The operator's hand control needs somewhere to hang on the edge of a boat-deck skid, at standing height. Design the post.

It bolts to the inside of a 150 mm high beam with four M10 screws: two columns 80 apart, at 40 and 105 below the beam's top. Take the beam's top and the left column as datum, x to the right. A cross beam of the same height, with 10 mm walls, is welded to the inside of this beam; its near face is at x 115. The outer face, which also lies on the beam, carries:
- a holster 73 wide, M6 at x 35, heights 615 and 665
- a control box 76 × 116, M4 at x 120, heights 610 and 660
- two M10 pegs for the coiled lead, at x −17 and 87, height 760

Someone will grab the top, 900 up, with 300 N square to the face. Salt spray, 20 a year.

One flat plate reaches from the beam to the pegs, so nothing needs welding. It is 15 mm aluminium 5052-H32, laser cut, left bare, and thick enough to tap for holster, box and pegs.

The grab decides the thickness. At the upper bolt row the moment is 300 N × 940 mm = 282 N·m. The plate there is 130 wide less two 11 mm holes, and 14 thick under the grooves. That gives 80 MPa, well under this alloy's yield of about 190.

The foot is 130 wide, which leaves 30 mm outside the left bolt column and 20 outside the right. Its right edge, at x 100, is 15 mm from the cross beam, whose fillet weld takes about 7. With 30 mm on the right as well, only 5 would be left, and the post would sit on the weld and not lie flat. The head widens to 210 because holster and box hang side by side, and the box ends at x 158. Large radii of 100 join the two widths.

The outer face has 17 flutes, 4 wide and 1 deep, routed lengthwise.

CAD program (build123d, mm):

```python
"""Pendant post. Its outer face, z = 15, is fluted from end to end.

The beam's top is y = 300, and the left bolt column is x = -570.
"""

from math import radians, sin, tan
from build123d import *

THICK = 15
POST_X0, POST_X1, POST_HEAD_X1, POST_Z0, POST_TOP = -600, -470, -390, 170, 1200  # the foot ends 15 from the cross beam, clear of its weld
POST_BOLTS = [(x, z) for x in (-570, -490) for z in (195, 260)]
POST_GROOVE, POST_GROOVE_PITCH = (4, 1), 12
PENDANT_X = -535
PENDANT_Z = 890
HOLSTER_SCREWS = (25, 75)
PEGS = [(PENDANT_X + x, 1060) for x in (-52, 52)]
BOX_X = -450
BOX_Z = 935
BOX_SCREWS = [(0, -25), (0, 25)]
Z = Vector(0, 0, 1)


def outline(*corners):
    """A face through the corners (x, y); a third number rounds that corner, or chamfers it if negative."""
    points, runs = [Vector(c[0], c[1]) for c in corners], []
    for k, (point, corner) in enumerate(zip(points, corners)):
        size = corner[2] if len(corner) > 2 else 0
        back, on = (points[k - 1] - point).normalized(), (points[(k + 1) % len(points)] - point).normalized()
        half = radians(back.get_angle(on)) / 2
        reach = size / tan(half) if size > 0 else -size
        crest = point + (back + on).normalized() * (size / sin(half) - size) if size > 0 else None
        runs.append((point + back * reach, crest, point + on * reach))
    edges = []
    for (start, crest, end), (following, _, _) in zip(runs, runs[1:] + runs[:1]):
        if (end - start).length > 1e-6:
            edges.append(Edge.make_line(start, end) if crest is None else Edge.make_three_point_arc(start, crest, end))
        if (following - end).length > 1e-6:
            edges.append(Edge.make_line(end, following))
    face = Face(Wire(edges))
    return face if face.normal_at().Z > 0 else -face


def cut_holes(places, d, depth=None):
    with Locations(*places):
        Hole(d / 2, depth)


def plate(face, t, holes=()):
    """A flat piece on z = 0; holes are (diameter, centres)."""
    with BuildPart() as part:
        extrude(face, amount=t, dir=Z)
        for d, centres in holes:
            cut_holes([(x, y, t) for x, y in centres], d)
    return part.part


POST_GROOVES = list(range(POST_X0 + 9, POST_HEAD_X1, POST_GROOVE_PITCH))

shape = outline((POST_X0, POST_Z0, 6), (POST_X1, POST_Z0, 6), (POST_X1, 600, 100), (POST_HEAD_X1, 820, 100), (POST_HEAD_X1, POST_TOP, 4), (POST_X0, POST_TOP, 4))
with BuildPart() as part:
    add(plate(shape, THICK, [(11, POST_BOLTS), (6, [(PENDANT_X, PENDANT_Z + z) for z in HOLSTER_SCREWS]), (4, [(BOX_X + x, BOX_Z + y) for x, y in BOX_SCREWS]), (10, PEGS)]))
    with Locations(*[(x, POST_TOP / 2, THICK) for x in POST_GROOVES]):
        Box(POST_GROOVE[0], 2 * POST_TOP, 2 * POST_GROOVE[1], mode=Mode.SUBTRACT)

result = part.part
```
